This turning carrier joins a drive shaft to a removable pad ring under a window cleaning robot, passes 2 N m and lets 2 litres of air a second through. Heights are from the glass. The shaft ends in a 5.5 mm square from z = 9 to 18.5 with an M3 thread up its middle. The ring has a bore of 55 mm radius and a sill at z = 5.2 from 49 mm outwards; on the sill stand 60 pointed dogs, at 50 to 52 mm radius, with 1.6 mm gaps and tips at z = 10.6. Its six sprung barbs reach in to 54.1 mm radius just above z = 13. The cloth lies at z = 4. Above, a rubber lip at 48 mm radius hangs to z = 16.1 and needs 0.4 mm of lift; other fixed parts start at z = 17.4, or 19 within 7 mm of the axis. Wet use, 120,000 a year.

The carrier is an ABS deck with ribs below. Its flat top at z = 16.5 gives the rubber lip a smooth track.

The deck is 1.8 mm thick and steps down at the edge to z = 13, where the barbs hook over a 54.8 mm radius with 0.7 mm of bite. The rim rests on the ring's sill and shuts the air out there.

Twelve ribs run from hub to rim. Sixty dogs divide evenly by twelve, so every rib finds a gap. Each rib has a knife edge where it meets the dogs' points and slides in at any angle. At 2 N m each rib takes only about 3 N.

Twelve 10 mm ports between the ribs open 940 mm², so the air passes at 2 m/s.

The hub has a 5.62 mm square socket, 9 mm deep, over a 2 mm floor for the screw. Its faces see about 22 MPa at 2 N m, the highest load in the part. Everything draws straight from the mould.

The part in CadQuery (millimetres):

```python
"""Wheel."""

import math
import cadquery as cq

RIB = 1.2
RIB_DRAFT = 0.6
COLLAR_R = 55
CATCH_BITE = 0.7
SILL_R, SILL_Z = 49, 5.2  # suction presses the wheel's rim on this sill of the ring, which shuts out the air that leaks in round the ring's barbs
DOG_R = (50, 52)
WHEEL_R, WHEEL_RIM_Z, WHEEL_TOP_Z, WHEEL_T = COLLAR_R - 0.2, 13, 16.5, 1.8
WHEEL_RIBS, WHEEL_FOOT_Z, WHEEL_HUB_D, WHEEL_SEAT_Z, WHEEL_HUB_Z = 12, 4.5, 13, 7, 18
WHEEL_LAND_R, WHEEL_HOOPS, WHEEL_PORT_R, WHEEL_PORT_D, KNIFE_H = 49, (23, 41), 33, 10, 0.9
SHAFT_Z = 9
SQUARE = 5.5
HUB_PLAY = 0.12


def tan(degrees):
    return math.tan(math.radians(degrees))


def turned(points):
    """A (radius, height) outline revolved about the upright."""
    return cq.Workplane("XZ").polyline(points).close().revolve(360, (0, 0, 0), (0, 1, 0))


def rib(a, b, root, tip, thick=RIB):
    """A straight rib along x from a to b, so thick at its tip, which hangs below its root."""
    grow = 2 * (root - tip) * tan(RIB_DRAFT)
    foot = cq.Plane(origin=((a + b) / 2, 0, root), xDir=(1, 0, 0), normal=(0, 0, -1))
    return cq.Workplane(foot).rect(b - a + grow, thick + grow).extrude(root - tip, taper=RIB_DRAFT)


def make_wheel():
    land, hub, rim, edge = WHEEL_LAND_R, WHEEL_HUB_D / 2, DOG_R[1] + 0.6, SILL_Z + 0.3
    top = [(WHEEL_R - CATCH_BITE, WHEEL_RIM_Z), (land + 2.5, WHEEL_RIM_Z), (land, WHEEL_TOP_Z), (0, WHEEL_TOP_Z)]
    under = WHEEL_TOP_Z - WHEEL_T

    spoke = rib(hub - 1, WHEEL_R - 1.2, WHEEL_TOP_Z, WHEEL_FOOT_Z).intersect(
        turned([(hub - 0.5, WHEEL_SEAT_Z + 0.7), (hub + 6, WHEEL_FOOT_Z), (SILL_R - 3, WHEEL_FOOT_Z), (SILL_R - 2, edge), (WHEEL_R, edge),
                (WHEEL_R, WHEEL_RIM_Z - 1), (land + 2, WHEEL_RIM_Z - 1), (land - 0.5, WHEEL_TOP_Z - 1), (hub - 0.5, WHEEL_TOP_Z - 1)])
    )
    for side in (1, -1):  # a knife edge, which slides down the point of a dog
        bevel = [(side * 0.08, edge - 0.03), (side * RIB, edge - 0.03), (side * RIB, edge + 2 * KNIFE_H)]
        spoke = spoke.cut(cq.Workplane("YZ").workplane(offset=SILL_R - 1).polyline(bevel).close().extrude(WHEEL_R - SILL_R + 1))

    wheel = turned([(rim + 0.1, SILL_Z), (WHEEL_R - 0.5, SILL_Z), (WHEEL_R - 0.1, SILL_Z + 0.6), (WHEEL_R, WHEEL_RIM_Z - CATCH_BITE), *top,
                    (0, under), (land - 0.9, under), (land + 1.6, WHEEL_RIM_Z - WHEEL_T), (rim, WHEEL_RIM_Z - WHEEL_T)])
    for r in WHEEL_HOOPS:
        wheel = wheel.union(turned([(r, 8.5), (r + RIB, 8.5), (r + RIB + 0.07, under), (r - 0.07, under)]))
    wheel = wheel.union(turned([(0, WHEEL_SEAT_Z), (hub - 0.1, WHEEL_SEAT_Z), (hub, under - 1), (hub + 1, under),
                                (hub, WHEEL_TOP_Z), (hub - 0.3, WHEEL_HUB_Z), (0, WHEEL_HUB_Z)]))
    for i in range(WHEEL_RIBS):
        wheel = wheel.union(spoke.rotate((0, 0, 0), (0, 0, 1), i * 360 / WHEEL_RIBS))

    ports = (
        cq.Workplane("XY", origin=(0, 0, WHEEL_TOP_Z))
        .polarArray(WHEEL_PORT_R, 180 / WHEEL_RIBS, 360, WHEEL_RIBS)
        .circle(WHEEL_PORT_D / 2)
        .extrude(-WHEEL_T)
    )
    wheel = wheel.cut(ports)  # the air passes here

    shaft = cq.Workplane("XY", origin=(0, 0, SHAFT_Z))
    wheel = wheel.cut(shaft.rect(SQUARE + HUB_PLAY, SQUARE + HUB_PLAY).extrude(WHEEL_HUB_Z))
    wheel = wheel.faces(">Z").edges("%LINE").chamfer(0.4)
    return wheel.cut(cq.Workplane("XY", origin=(0, 0, SHAFT_Z)).circle(1.7).extrude(-3))


result = make_wheel()
```
